A hollow aluminium robot arm has a service window in its outer face, about 71 × 51 mm, through which a fitter reaches a cable clamp. Close it against spatter and dust.

All positions are from the window's centre. Round the window is a milled recess, 100 × 76 mm with 11 mm corners and 1.6 mm deep. Four M4 threads lie at ±42 and ±30 mm. There is no working load, but people lean on the arm and drop tools on it. The window is opened perhaps once a year. Nothing passes close outside. Quantity: 300 a year.

This is a flat lid, so it is laser cut from sheet. Steel DC01, 2 mm thick, withstands spatter and a dropped spanner better than thin aluminium would. It stands 0.4 mm above the 1.6 mm recess, which is harmless because nothing passes there.

The outline is 98 × 74 mm with 10 mm corners. That leaves 1 mm all round in the recess for the coat and for a screwdriver's tip, and the lid still overlaps the window by more than 11 mm on every side. Four 4.5 mm holes on 84 × 60 mm let the M4 screws find their threads without reaming, 7 mm in from the edges. The lid is tumbled so that it doesn't cut the fitter's fingers, then powder coated against rust.

CAD program (build123d, mm):

```python
"""Arm hatch."""

import math
from collections import namedtuple
from build123d import *

STOCK = 3  # on cast faces that are machined
LEAD = 0.5  # lead-in chamfer
DRILL_POINT = 140
PITCH = {3: 0.5, 4: 0.7, 5: 0.8, 6: 1, 8: 1.25, 10: 1.5, 12: 1.75, 16: 2}
CLEAR = {3: 3.4, 4: 4.5, 5: 5.5, 6: 6.6, 8: 9, 10: 11, 16: 18}
WAYS = {"+X": (1, 0, 0), "-X": (-1, 0, 0), "+Y": (0, 1, 0), "-Y": (0, -1, 0), "+Z": (0, 0, 1), "-Z": (0, 0, -1)}


def facing(way, x=0, y=0, z=0):
    """The plane through a point that looks that way."""
    return Plane((x, y, z), (0, 1, 0) if "X" in way else (1, 0, 0), WAYS[way])


def spots(way, level, points):
    """Planes at a level along an axis; points are (y, z) on an X face, (x, z) on a Y face and (x, y) on a Z face."""
    k = "XYZ".index(way[1])
    return [facing(way, *p[:k], level, *p[k:]) for p in points]


def four(width, height, centre=(0, 0)):
    return [(centre[0] + u * width / 2, centre[1] + v * height / 2) for u, v in ((1, 1), (-1, 1), (-1, -1), (1, -1))]


def oblong(width, height, r, centre=(0, 0)):
    return [(*p, r) for p in four(width - 2 * r, height - 2 * r, centre)]


def outline(corners, inset=0):
    """The face inside lines and arcs that run round the circles."""
    circles = [(Vector(u, v), r - inset) for u, v, r in corners]
    if len(circles) == 1:
        return Face(Wire.make_circle(circles[0][1], Plane(circles[0][0])))
    normals = []
    for (a, ra), (b, rb) in zip(circles, circles[1:] + circles[:1]):
        along, lean = (b - a).normalized(), (ra - rb) / (b - a).length
        normals.append(along * lean + Vector(along.Y, -along.X) * math.sqrt(1 - lean * lean))
    edges = []
    for k, (centre, r) in enumerate(circles):
        before, after, (following, rf) = normals[k - 1], normals[k], circles[(k + 1) % len(circles)]
        turn = math.degrees(math.atan2(before.cross(after).Z, before.dot(after))) % math.copysign(360, r)
        edges.append(Edge.make_three_point_arc(centre + before * r, centre + before.rotate(Axis.Z, turn / 2) * r, centre + after * r))
        edges.append(Edge.make_line(centre + after * r, following + after * rf))
    return Face(Wire(edges))


def layer(axis, level, corners, inset=0):
    """An outline laid across an axis at that level."""
    return {"X": Plane.YZ.offset(level), "Y": Plane.XZ.offset(-level), "Z": Plane.XY.offset(level)}[axis] * outline(corners, inset)


def prism(axis, start, end, corners, inset=0):
    return Solid.extrude(layer(axis, start, corners, inset), Vector(WAYS["+" + axis]) * (end - start))


def block(x0, x1, y0, y1, z0, z1, edge=0):
    box = Solid.make_box(x1 - x0, y1 - y0, z1 - z0, Plane((x0, y0, z0)))
    return box.fillet(edge, box.edges()) if edge else box


Facing = namedtuple("Facing", "name way level corners hole stock", defaults=(0, STOCK + 1))
Pocket = namedtuple("Pocket", "name way level corners depth stock", defaults=(0,))
Seat = namedtuple("Seat", "name way level points d depth cored fit stock", defaults=(0, False, 0))
Drilled = namedtuple("Drilled", "name way level points d depth")
Reamed = namedtuple("Reamed", "name way level points d depth")
Tapped = namedtuple("Tapped", "name way level points d depth pitch", defaults=(None,))


def pilot(hole):
    """Diameter and full depth of the drill for a hole."""
    if isinstance(hole, Tapped):
        pitch = hole.pitch or PITCH[hole.d]
        return round(hole.d - pitch + 0.001, 1), hole.depth + 2 * pitch
    return (hole.d - 0.2, hole.depth + 1) if isinstance(hole, Reamed) else (hole.d, hole.depth)


def hollows(feature):
    """The solids that a feature takes away."""
    sign = 1 if "+" in feature.way else -1
    if isinstance(feature, (Facing, Pocket)):
        floor = feature.level - sign * getattr(feature, "depth", 0)
        return [prism(feature.way[1], floor, feature.level + sign * feature.stock, feature.corners)]
    r = feature.d / 2
    if isinstance(feature, Seat):
        mouth = [(r + LEAD, 0), (r, -LEAD)] if feature.fit else [(r, feature.stock)]
        points = [(0, mouth[0][1]), *mouth, (r, -feature.depth), (0, -feature.depth)]
    else:
        drill, depth = pilot(feature)
        beyond = [] if isinstance(feature, Drilled) else [(drill / 2, -feature.depth), (drill / 2, -depth)]
        points = [(0, 0), (r, 0), (r, -feature.depth), *beyond, (0, -depth - drill / 2 / math.tan(math.radians(DRILL_POINT / 2)))]
    tool = Solid.revolve(Face(Wire.make_polygon([(u, 0, z) for u, z in points])), 360, Axis.Z)
    return [tool.moved(plane.location) for plane in spots(feature.way, feature.level, feature.points)]


def machine(*features):
    """Cuts the features, one after the other, from the part that is being built."""
    for feature in features:
        add(hollows(feature), mode=Mode.SUBTRACT, clean=False)


Sheet = namedtuple("Sheet", "thickness corners openings bends", defaults=((), ()))
BEND_K = 0.38


def round_holes(d, points):
    return [[(*p, d / 2)] for p in points]


def bend_allowance(thickness, angle=90):
    return math.radians(abs(angle)) * thickness * (1 + BEND_K)


def blank(sheet):
    """The piece in the flat."""
    with BuildSketch() as flat:
        add(outline(sheet.corners))
        for opening in sheet.openings:
            add(outline(opening), mode=Mode.SUBTRACT)
    return flat.sketch.face()


def fold(sheet):
    """Adds the flats and the bends of a sheet, from -x onward, to the part that is being built."""
    flat, t, place, start, far = blank(sheet), sheet.thickness, Location(), -1000, 1000
    for line, angle in (*sheet.bends, (far, 0)):
        zone = bend_allowance(t, angle)
        end = line - zone / 2
        leg = Solid.extrude(flat, (0, 0, t)) & block(start, end, -far, far, -1, t + 1)
        add(leg.moved(place))
        if angle:
            hinge = Vector(end, 0, 2 * t if angle > 0 else -t)
            add(Solid.revolve(leg.faces().sort_by(Axis.X)[-1], abs(angle), Axis(hinge, (0, -angle, 0))).moved(place))
            place = place * Pos(hinge) * Rot(0, -angle, 0) * Pos(-hinge) * Pos(-zone, 0, 0)
        start = end + zone


def sheet_piece(sheet, *features):
    with BuildPart() as piece:
        if sheet.bends:
            fold(sheet)
        else:
            extrude(blank(sheet), sheet.thickness, dir=(0, 0, 1))
        machine(*features)
    return piece.part


HATCH_SCREWS = four(84, 60)
ARM_HATCH = Sheet(2, oblong(98, 74, 10), round_holes(CLEAR[4], HATCH_SCREWS))

result = sheet_piece(ARM_HATCH)
```
